Design the left wall of an incubator case, 660 mm deep. It carries the outer door and half of a second cabinet stacked on top. Heights run from the case's underside, depths from its front face, "in" from the wall's outer face.

- Inside it lie the floor's 24 mm legs and the front frame's 24 mm leg. The plinth, 66 high, ends 60 in; the floor's rear sill, 110 high, ends 44.5 in.
- Door hinges: M5 at depth 11, heights 114, 156, 718 and 760, backed by nut plates. Door up to 30 kg, its centre 327 from the hinge pins.
- Stacking: 450 N on each of two ledges, 59 long and 6.35 thick, welded to the wall's inside at depths 54 and 614. An M5 thread in the rear, 17 in at height 852, takes a stacking bracket.
- Top cover at height 868.8: headed pins, 6.4 over 3.5 neck, 14 in, seat at depths 110 and 550 after sliding 8 forward. Its 44 wide rails, at depths 50 and 610, drop inside the wall and end 2 in.
- Rear M4 threads: 14 in at heights 175 and 775; 36 in at 190 and 410. M4 earth stud: 36 in at height 740.
- Door cables: 44.5 bush in the front, 31 in, height 34.

Quantity: 1,000 a year.

Door, top cover, rear cover and electrics all fasten to this wall, so its folded edges do most of the work. It is 1.21 mm DC01, laser cut, folded, then welded into the case and powder coated.

The stacked load presses the sheet with only 450 N / (59 x 1.21 mm²) = 6.3 MPa under each ledge. But the ledges stand inside the sheet and the rails bear on them from 2 to 7.6 in, so the load acts about 4.2 mm off its middle and bends it too: 450 x 4.2 / (59 x 1.21² / 6) = about 131 MPa, if the ledge's length alone takes it. Together that is about 138 MPa, just under the 140 MPa at which the softest DC01 yields; the only reserve is the sheet beside the ledge, which shares the bending. The door pulls on a hinge with 30 x 9.81 x 327 / 604 = about 160 N, which the nut plates spread.

- **Top flange:** 24 mm wide, but only from depth 84 to 584. Beyond that it would block the cover's rails as they come down and slide 8 mm. Its keyholes have an 8 mm entry for the pin's head and a 4.6 mm slot that holds it.
- **Rear flange:** 44 mm wide, enough for both columns of clinch nuts.
- **Front flange:** 66 mm high beside the plinth and nearly 60 mm wide, so the 44.5 mm cable hole keeps at least 6 mm of metal at either side.

The model, in OpenSCAD:

```openscad
// Left side. x runs from the middle of the case, so this wall's outer face is at x = -322;
// y is the depth and z the height. The panel is drawn at +x, then mirrored.

$fn = 96;

T = 1.21;
M5 = 5.5;
CLINCH = 5.4;
SEAM = 0.3;
W = 644;
D = 660;
H = 870;
RIM = H - T;  // height of the flanges under the top cover
LAP = 24;     // width of a welded lap
PLINTH_W = 524;
PLINTH_H = 66;
SILL_W = 555;
FOOT_LINES = [50, D - 50];
CABLE_PORT = [-291, 34];
CABLE_BUSH = 44.5;
BOX_W = 592;
BOX_Z = 475;
BOX_SCREWS = [for (z = [-300, 300]) [BOX_W / 2 + 12, z]];
TOP_PINS = [for (y = [110, 550]) [308, y]];
TOP_SLIDE = 8;
RAIL_W = 44;
STACKING_NUT = [305, 852];
SIDE_EARTH = [-286, 740];
DOOR_BACK = -15;
HINGES = [135, 739];
HINGE_HOLES = [37, 42];
TRAY_Z = 300;
TRAY_SCREWS = [for (z = [-110, 110]) [286, z]];

HINGE_CASE_Y = (DOOR_BACK + HINGE_HOLES[0]) / 2;

module block(x, y, z) {
    translate([x[0], y[0], z[0]])
        cube([x[1] - x[0], y[1] - y[0], z[1] - z[0]]);
}

module hole(d, depth = 4) {
    cylinder(d = d, h = 2 * depth, center = true);
}

// A hole along y, through the sheet at depth y.
module hole_y(p, d, y = D) {
    translate([p[0], y, p[1]]) rotate([90, 0, 0]) hole(d);
}

function arc(c, r, from, to, n = 24) =
    [for (i = [0:n]) let (a = from + (to - from) * i / n)
        [c + r * cos(a), c + r * sin(a)]];

// Section of a bent strip: outer corner at the origin, legs a along x and b along y.
module bent(a, b, t = T, r = T) {
    polygon(concat(
        [[a, 0], [a, t]],
        arc(r + t, r, 270, 180),
        [[t, b], [0, b]],
        arc(r + t, r + t, 180, 270)
    ));
}

module side_panel() {
    first = FOOT_LINES[0] + RAIL_W / 2 + TOP_SLIDE + 4;
    last = FOOT_LINES[1] - RAIL_W / 2 - 4;

    difference() {
        union() {
            // side wall and rear flange
            linear_extrude(RIM - 2 * T)
                translate([W / 2, D]) rotate(180)
                    bent(W / 2 - SILL_W / 2 - SEAM, D - 2 * T);

            // plinth flange
            linear_extrude(PLINTH_H)
                translate([W / 2, 0]) mirror([1, 0])
                    bent(W / 2 - PLINTH_W / 2 - SEAM, LAP);

            // top flange
            translate([0, last, 0]) rotate([90, 0, 0])
                linear_extrude(last - first)
                    translate([W / 2, RIM]) rotate(180)
                        bent(LAP, LAP);

            // no flange where the top's rails come down
            for (span = [[2 * T, first - 2], [last + 2, D - 4 * T]])
                block([W / 2 - T, W / 2], span, [RIM - LAP, RIM - SEAM]);
        }

        for (p = BOX_SCREWS) hole_y([p[0], BOX_Z + p[1]], CLINCH);
        for (p = TRAY_SCREWS) hole_y([p[0], TRAY_Z + p[1]], CLINCH);
        hole_y(STACKING_NUT, 6.4);

        // keyholes for the pins of the top cover
        for (p = TOP_PINS) {
            translate([p[0], p[1] + TOP_SLIDE, RIM]) hole(8);
            translate([p[0], p[1] + TOP_SLIDE / 2 - 3, RIM])
                cube([4.6, TOP_SLIDE, 8], center = true);
        }
    }
}

difference() {
    mirror([1, 0, 0]) side_panel();

    for (z = HINGES, s = [-1, 1])
        translate([-W / 2, HINGE_CASE_Y, z + s * HINGE_HOLES[1] / 2])
            rotate([0, 90, 0]) hole(M5);
    hole_y(CABLE_PORT, CABLE_BUSH, y = 0);
    hole_y(SIDE_EARTH, 4);
}
```
